- Design the door of a busway-hung switch box. It covers fuses and live terminals, indoors, IP40.
- Datum: x from the box's middle, y from its floor, z from its centreline (mm).
- Box: sides' outer faces z ±127, top y 230. The front wall's outer face is x -178 and its top, y 230.5, carries the door. The rear wall's outer face is x 178.
- Hinge: M6 bolts at x 190.5, y 221, in ears with outer faces at z ±127.5.
- Latch: x -165.7 to -163.7, rising to y 254.8. Its neck spans z -10 to 10, its barb reaches z 16, 0.8 above the shut door, and it moves 7.9 toward -z to release.
- A sprung interlock plate bears on the door's underside beside the latch, up to x -166.4 and from z -23 to 12.5. A wing on the latch, 0.6 below the door's underside, runs to z -22.
- Inside catch: M5 tool-turned screw at x -163, z -62; M4 press-in studs at -149.3/-65 and -119.3/-78.
- Earth stud: M4, at 155/60.
- 2,000 a year.

A lid with three folded lips covers the opening without a seal. The lips hang to y 213, so they overlap the box's sides by 17 mm, with 1 mm of play each side. Front corners left open where the bends meet would miss IP40: with the front lip ending at z ±126 and the side lips at x -178, the lips' inner corners would stand 2.5 mm apart and admit a 1 mm wire. So the front lip runs to z ±128 and the side lips to x -179.5, where their inner corners meet, and both corners are welded shut and dressed before coating.

I chose 1.5 mm DC01, laser cut, bent, welded at the front corners and powder coated: the lips stiffen it, and it carries no clamping load.

The lid ends 1 mm past the rear wall. The side lips run on another 21.5 mm as hinge ears, so there are no hinges to buy.

The latch slot is 31.5 mm long. The 20 mm neck needs 7.9 mm more to release, while the barb still overlaps the slot's end by 5.5 mm when latched. The plate and the latch's wing cover the rest of the slot. With the door down on the front wall, the widest gap, past the wing, is 0.9 mm (0.7 across and 0.6 down), too narrow for a 1 mm wire. But the sprung plate can lift the door 0.8 mm, up to the barb, and the gap is then 1.6 mm (0.7 across and 1.4 down), so IP40 is missed here. The latch must be changed: with its barb 0.4 mm lower and its wing 0.4 mm higher, the gap is at most 0.6 mm down and so 0.9 mm in all, wherever the door lies. The slot is 4.9 mm wide, with 2.2 mm of its play on the side away from the hinge, because the slot swings about 1.5 mm toward the hinge as it lifts off the latch.

The model below doesn't include the latch, which is still to be changed.

The part in CadQuery (millimetres):

```python
"""Door."""

from math import cos, hypot, radians, sin
import cadquery as cq


def polar(r, angle, centre=(0, 0)):
    return centre[0] + r * cos(radians(angle)), centre[1] + r * sin(radians(angle))


SHEET = 1.5
LATCH_T = 2
BRACKET_T = 2.5
END_X = 175.5
WALL_X = END_X + BRACKET_T
DOOR_Y = 230.5
DOOR_Z = 128
DOOR_LIP = 213
DOOR_PIVOT = (190.5, 221)
DOOR_EARTH = (155, 60)
LATCH_X = -173.2
JOGGLE = 7.5
PLATE_STUD, LATCH_STUD, LATCH_SLOT = (44, 26), (74, 0), (-21, 10.5)
CATCH = (-163, -62)
CATCH_TURN = 25
CATCH_STUD = (4, -16)
CATCH_STOP_R = 14
RETURN_LOOP = 2.2
STUD_D = 4
RETURN_LENGTH = hypot(LATCH_STUD[0] - PLATE_STUD[0], PLATE_STUD[1]) - 2 * RETURN_LOOP  # coils of the inside catch's return spring, between its two end loops


def block(x0, x1, y1, z1):
    """A box from x0 to x1, from the door's lip to y1 and from -z1 to z1."""
    return (
        cq.Workplane("XY", origin=(x0, DOOR_LIP, 0))
        .box(x1 - x0, y1 - DOOR_LIP, 2 * z1, centered=(False, False, True))
    )


def door_studs():
    return polar(CATCH_STOP_R, -CATCH_TURN / 2), (CATCH_STUD[0] + RETURN_LENGTH + 2 * RETURN_LOOP, CATCH_STUD[1])


y, front, tip = DOOR_Y + SHEET / 2, -WALL_X - 1.5 * SHEET, DOOR_PIVOT[0] + 10

# the three lips' inner corners meet at the front, where welds fill the corners outside them
folds = ">Y and (|X or <X)"
door = (
    block(front - SHEET / 2, tip, DOOR_Y + SHEET, DOOR_Z + SHEET)
    .edges(folds).fillet(2 * SHEET)
    .cut(block(front + SHEET / 2, tip, DOOR_Y, DOOR_Z).edges(folds).fillet(SHEET))
)

# the side lips run on as hinge ears
ears = (
    cq.Workplane("XY")
    .polyline([
        (front - 5, DOOR_LIP), (tip, DOOR_LIP), (tip, DOOR_Y - 2),
        (179, DOOR_Y - 2), (179, y + 5), (front - 5, y + 5),
    ])
    .close()
    .moveTo(*DOOR_PIVOT).circle(6.4 / 2)
    .extrude(300, both=True)
    .edges("|Z and >X").edges("<Y").fillet(4)
    .edges("|Z and >X").edges(">Y").fillet(7)
)
door = door.intersect(ears)

# latch slot, defeat screw and studs
slot_x0, slot_x1 = LATCH_X + JOGGLE - 2.2, LATCH_X + JOGGLE + LATCH_T + 0.7
slot = (
    cq.Workplane("XZ")
    .center((slot_x0 + slot_x1) / 2, sum(LATCH_SLOT) / 2)
    .rect(slot_x1 - slot_x0, LATCH_SLOT[1] - LATCH_SLOT[0])
    .extrude(300, both=True)
    .edges("|Y").fillet(0.8)
)
screw = cq.Workplane("XZ").center(*CATCH).circle(2.7).extrude(300, both=True)
studs = (
    cq.Workplane("XZ")
    .pushPoints([DOOR_EARTH] + [(CATCH[0] + u, CATCH[1] + v) for u, v in door_studs()])
    .circle(STUD_D / 2)
    .extrude(300, both=True)
)
door = door.cut(slot).cut(screw).cut(studs)

result = door
```
